- Clamps the outer rings of two thrust bearings in a housing and holds a shaft seal.
- Zero is the exposed face of the outer ring; z runs away from the bearings.
- Ring: 28 outside; only its rim beyond 23 mm diameter may be touched.
- Housing: M30 x 1 thread from z = 1.5 to its face at z = 9. A brass-tipped M3 screw locks the cover from the side at z = 6.
- Seal: 17 x 23 x 3, at least 0.5 clear of the bearing.
- A 17 mm sleeve turns inside up to z = 9, then a 16 mm screw.
- A moving table can come as near as z = 16.
- Axial load 2,000 N plus preload. Greased, light dust.
- 600 a year, tightened once at assembly.

The clamping face has to be square to the thread, or it tilts the rings. So nose, seal seat and thread are turned in one chucking, from 11SMnPb30 bar, which is then blackened.

The nose is 27.6 mm across and touches the ring from 23.8 outward: about 150 mm², or 13 MPa at 2,000 N. Inside it a 23 mm seat, 4 mm deep, takes the seal and leaves 1 mm to the bearing. The rest of the bore is 18 mm, 0.5 mm clear of the sleeve all round.

The thread is 5 mm long, from z = 3 to 8, so the lock screw lands on it. Behind it a 28.4 mm neck gives the threading tool its run-out. The 32 mm flange starts at z = 10, 1 mm off the housing, so the force goes into the ring and not the housing face. Two 3 mm holes take a pin spanner. The cover ends at 15.

The part in OpenSCAD (millimetres):

```openscad
// Bearing cover. Its nose bears on the outer ring at z = 0.

$fn = 96;
eps = 0.01;

BREAK = 0.5;  // chamfer on turned edges
LEAD_IN = 0.4;
SEAL_OD = 23;
SEAL_B = 3;
SEAL_GAP = 1;
COVER_D = 32;
COVER_T = 5;
COVER_L = 15;
COVER_BORE = 18;
COVER_M = 30;
COVER_THREAD_L = 5;
NOSE_D = 27.6;
NOSE_L = 3;
NOSE_RECESS = SEAL_GAP + SEAL_B;
NECK_D = 28.4;
PIN_HOLE_D = 3;
PIN_HOLE_Y = 12;
PIN_HOLE_DEPTH = 3.5;
COVER_PROFILE = [[NOSE_D / 2, 0], [NOSE_D / 2, NOSE_L - 0.5], [COVER_M / 2, NOSE_L + 0.7]];  // nose and the thread's lead-in

thread_end = NOSE_L + COVER_THREAD_L;
flange = COVER_L - COVER_T;

// A drilled hole with its point, down from z = 0.
module blind_hole(d, depth, point = 140) {
    turned([[0, eps], [d / 2, eps], [d / 2, -depth], [0, -depth - d / 2 / tan(point / 2)]]);
}

// A solid of revolution about z from [radius, z] corners.
module turned(profile) {
    rotate_extrude() polygon(profile);
}

module cover() {
    difference() {
        turned(concat(
            [[COVER_BORE / 2, NOSE_RECESS], [SEAL_OD / 2, NOSE_RECESS],
             [SEAL_OD / 2, LEAD_IN], [SEAL_OD / 2 + LEAD_IN, 0]],
            COVER_PROFILE,
            [[COVER_M / 2, thread_end], [NECK_D / 2, thread_end], [NECK_D / 2, flange],
             [COVER_D / 2, flange], [COVER_D / 2, COVER_L - BREAK],
             [COVER_D / 2 - BREAK, COVER_L], [COVER_BORE / 2, COVER_L]]
        ));
        for (s = [1, -1])
            translate([0, s * PIN_HOLE_Y, COVER_L])
                blind_hole(PIN_HOLE_D, PIN_HOLE_DEPTH);
    }
}

cover();
```
